Two ball bearings in one housing are preloaded by a wave spring that pushes their outer rings apart. This ring passes the spring's force to the first bearing.

What surrounds it:
- housing bore 37.03 mm, entered from one open end, over a shaft already in place;
- 13 mm between the facing sides of the bearings, of which the compressed spring takes 2;
- spring: 29.3 to 36.5 mm across, force 102 N;
- first bearing: only its outer ring, outside 33 mm diameter, may be touched, as shield and inner ring lie within that;
- inside, a sleeve of 23.5 mm outside diameter turns with the shaft.

The ring stands still and must not tilt or jam as it slides in. Clean, dry, indoors. We need 1,500 a year.

The length is what remains between bearing and spring, 13 - 2 = 11 mm. Outside it measures 36.9, so it slides in the 37.03 bore, and 11 mm of length limits any tilt to 0.7 degrees. The bore is 24, a quarter of a millimetre clear of the turning sleeve all round.

That bore would put metal against the bearing's shield, so the end toward the bearing is recessed 0.5 mm deep out to 33 mm. What is left bears only on the outer ring: 102 N on about 180 mm² is 0.6 MPa, nothing for aluminium. The other end keeps its full face under the spring.

I turn it from 6061 tube and face it to length in a collet. Outer edges are broken by 0.3 mm and the bore has a 0.4 lead-in at the spring's end. Tumbling removes burrs that could get into the bearings.

CAD program (FreeCAD, mm):

```python
"""Swing outer spacer."""

import FreeCAD as App
import Part
from FreeCAD import Vector

SWING_BEARING = (20, 37, 9)  # 6904
SWING_SPAN = 22
SPACER_GAP, SPACER_RELIEF, WAVE_FITTED = 0.1, 0.5, 2
RING_T, RING_D = 2, 23.5
TABLE_BEARING = (20, 32, 7)  # 6804
TABLE_SPAN = 14


def turned(*profile):
    """A solid of revolution about z through (radius, z)."""
    points = [Vector(r, 0, z) for r, z in profile]
    section = Part.Face(Part.makePolygon(points + points[:1]))
    return section.revolve(Vector(0, 0, 0), Vector(0, 0, 1), 360)


def tube(bore, outside, z0, z1, edge=0):
    """The profile of a ring, with its outer edges broken."""
    rim = [(outside / 2 - edge, z0), (outside / 2, z0 + edge), (outside / 2, z1 - edge), (outside / 2 - edge, z1)] if edge else [(outside / 2, z0), (outside / 2, z1)]
    return [(bore / 2, z0), *rim, (bore / 2, z1)]


SPACERS = {  # bore, outside, length, and the relief that clears the bearing's shield and inner ring
    "swing outer": (RING_D + 0.5, SWING_BEARING[1] - SPACER_GAP, SWING_SPAN - SWING_BEARING[2] - WAVE_FITTED, 33),
    "swing inner": (20 + SPACER_GAP, RING_D, SWING_SPAN - SWING_BEARING[2], None),
    "table outer": (RING_D + 0.5, TABLE_BEARING[1] - SPACER_GAP, TABLE_SPAN - TABLE_BEARING[2] - WAVE_FITTED, 28),
    "table inner": (20 + SPACER_GAP, RING_D, TABLE_SPAN - TABLE_BEARING[2], None),
    "flag": (20 + SPACER_GAP, RING_D, RING_T, None),
}
SPACER_LEAD_IN = 0.4


def spacer_profile(kind):
    bore, outside, length, relief = SPACERS[kind]
    r, lead = bore / 2, SPACER_LEAD_IN
    mouth = [(r, SPACER_RELIEF), (relief / 2, SPACER_RELIEF), (relief / 2, 0)] if relief else [(r, lead), (r + lead, 0)]
    return [mouth[-1], *tube(bore, outside, 0, length, 0.3)[1:-1], (r + lead, length), (r, length - lead), *mouth[:-1]]


kind = "swing outer"

ring = turned(*spacer_profile(kind))

result = ring
Part.show(result)
```
